Every hinge of a motion-capture glove needs a cap that clamps a link's flat eye against the shoulder of its pivot, 4,200 caps a year in all. From the seat as datum, the cap lies in a round recess of 7.3 mm, spans an oblong hole of 4.4 x 3 mm in which the pivot's end stops 0.1 mm below the seat, and is drawn down by a countersunk M1.6 screw, at least 3 mm long overall, with a 3 mm head, and tightened to 0.08 N m. The pivot needs at least 1.5 mm of engaged thread, and the outside brushes against a knitted, sweaty finger.

At 0.08 N m the screw pulls with roughly 0.08/(0.2 x 0.0016) = 250 N. A 7 mm disc fits the recess with 0.15 mm a side and bears on about 27 mm² round the oblong hole, so the eye sees only some 9 MPa. Because the pivot ends below the seat, the whole pull goes into the eye.

The thickness is a trade between screw head and thread. At 1.3 mm, the 3.6 mm countersink takes the head flush and still leaves 0.35 mm of straight hole below it. A 3 mm screw then reaches 1.7 mm below the seat, 1.6 mm of it in the pivot.

The edge curves from a low rim up to a 4 mm flat, so the knit meets no sharp corner. I turn the cap from 7075-T6 bar in one chucking, which suits a plain round piece in thousands, then tumble and anodise it.

The model, in FreeCAD:

```python
"""Pivot cap."""

import math

import FreeCAD as App
import Part
from FreeCAD import Vector

CAP_D = 7
CAP_T = 1.3
CAP_FLAT = 4
SMALL_CLEAR = 1.7
SMALL_SINK = 3.6  # countersink to ISO 15065


def countersunk(shape, place, clear, head, depth):
    """Cuts a countersunk hole downward at the place given."""
    sink = (head - clear) / 2
    hole = Part.makeCylinder(clear / 2, depth, place - Vector(0, 0, depth))
    cone = Part.makeCone(clear / 2, head / 2, sink, place - Vector(0, 0, sink))
    return shape.cut(hole).cut(cone)


rim = Vector(CAP_D / 2, 0, CAP_T / 3)
flat = Vector(CAP_FLAT / 2, 0, CAP_T)

# The edge bulges outward with a radius of CAP_FLAT / 2
radius = CAP_FLAT / 2
chord = flat - rim
bulge = radius - math.sqrt(radius**2 - (chord.Length / 2) ** 2)
outward = Vector(chord.z, 0, -chord.x).normalize()
middle = (rim + flat) * 0.5 + outward * bulge

outline = Part.makePolygon([flat, Vector(0, 0, CAP_T), Vector(0, 0, 0), Vector(CAP_D / 2, 0, 0), rim])
arc = Part.Arc(rim, middle, flat).toShape()
profile = Part.Face(Part.Wire(outline.Edges + [arc]))

cap = profile.revolve(Vector(0, 0, 0), Vector(0, 0, 1), 360)
cap = countersunk(cap, Vector(0, 0, CAP_T), SMALL_CLEAR, SMALL_SINK, CAP_T)

result = cap
Part.show(result)
```
